Rear bearing plate of a small gauge movement. Datum: the pinion's axis, x right and y up, seen from the front.
- Pinion pivot at (0, 0) and sector pivot at (14.29, -8.25), both 1.47 mm in diameter and 1.1 mm long, running with 0.03 mm play.
- Two pillars at (-8.15, 4.93) and (13.5, -1.0). Each has a 3 mm shoulder and a 1.6 mm neck that is staked behind the plate.
- Loads: at most about 0.1 N at each pivot, swinging slowly for 100,000 cycles. When the pointer is pressed onto the pinion from the front, the pinion's 2 mm shoulder pushes back on this plate with about 30 N, with nothing behind the plate to support it.
- Room: the case lies 4 mm behind the pillar shoulders. The stem's step is at y = -12.8, and a tube curves round at 24 mm radius.
- Dry air, no oil.
- Yearly need: 50,000.

With 0.1 N on the pivots, strength doesn't size this plate in running; bearing length and staking do. I take 0.8 mm half-hard brass sheet. The temper matters when the pointer is pressed on: 30 N at the pinion, 9.2 and 13.3 mm along from the two pillars, bends the plate with at most 30 × 9.2 × 13.3 / 22.5 = 163 N mm. The 6.3 mm of metal beside the hole has a section modulus of 6.3 × 0.8² / 6 = 0.67 mm³, so it sees about 240 MPa. Half-hard brass yields at about 360 MPa and springs back; soft brass would stay bent. The 1.1 mm pivots reach right through it with 0.3 mm to spare for end float, and it stands up to the staking.

The outline is the triangle through the two pillars and the sector pivot, grown by 2.6 mm with round corners. The pinion's hole falls almost on its long edge and still has 1.7 mm of metal outside it. The lowest point is y = -10.85, clear of the step.

One compound die cuts outline and holes together, so their positions repeat. The two bearing holes are then reamed to 1.5 mm, because a punched wall is too rough and tapered to run on. The pillar holes stay as punched at 1.7 mm, since staking fills them.

CAD program (FreeCAD, mm):

```python
"""Rear plate."""

from math import cos, radians, sin

import FreeCAD as App
import Part
from FreeCAD import Vector

MODULE = 0.3
PINION_TEETH = 10
WHEEL_TEETH = 100
PLATE_T = 0.8
PLATE_RIM = 2.6
PILLAR_D = 3
PILLAR_HOLE = 1.7
PIVOT_HOLE = 1.5
ARBOR_ANGLE = -30
HAIR_T = 0.05
HAIR_TURNS = 8
HAIR_GROWTH = 1.08
HAIR_START = 2.4
HAIR_KNEE = 0.2


def radial(r, angle):
    return Vector(r * cos(radians(angle)), r * sin(radians(angle)), 0)


ARBOR = radial(MODULE * (PINION_TEETH + WHEEL_TEETH) / 2, ARBOR_ANGLE)
HAIR_RADII = [HAIR_START * HAIR_GROWTH ** k for k in range(2 * HAIR_TURNS)]  # half turns
HAIR_HOOK = (PILLAR_D + HAIR_T) / 2
HAIR_POST = Vector(HAIR_START + 2 * (sum(HAIR_RADII[1::2]) - sum(HAIR_RADII[::2])) + HAIR_HOOK, -HAIR_KNEE, 0)
HAIR_ANGLE = ARBOR_ANGLE + 180
PILLARS = [App.Rotation(Vector(0, 0, 1), HAIR_ANGLE).multVec(HAIR_POST), Vector(13.5, -1, 0)]

triangle = Part.Face(Part.makePolygon([PILLARS[0], ARBOR, PILLARS[1], PILLARS[0]]))
piece = triangle.makeOffset2D(PLATE_RIM).extrude(Vector(0, 0, PLATE_T))

holes = [Part.makeCylinder(PIVOT_HOLE / 2, PLATE_T + 2, p - Vector(0, 0, 1)) for p in (Vector(0, 0, 0), ARBOR)]
holes += [Part.makeCylinder(PILLAR_HOLE / 2, PLATE_T + 2, p - Vector(0, 0, 1)) for p in PILLARS]
for hole in holes:
    piece = piece.cut(hole)

result = piece
Part.show(result)
```
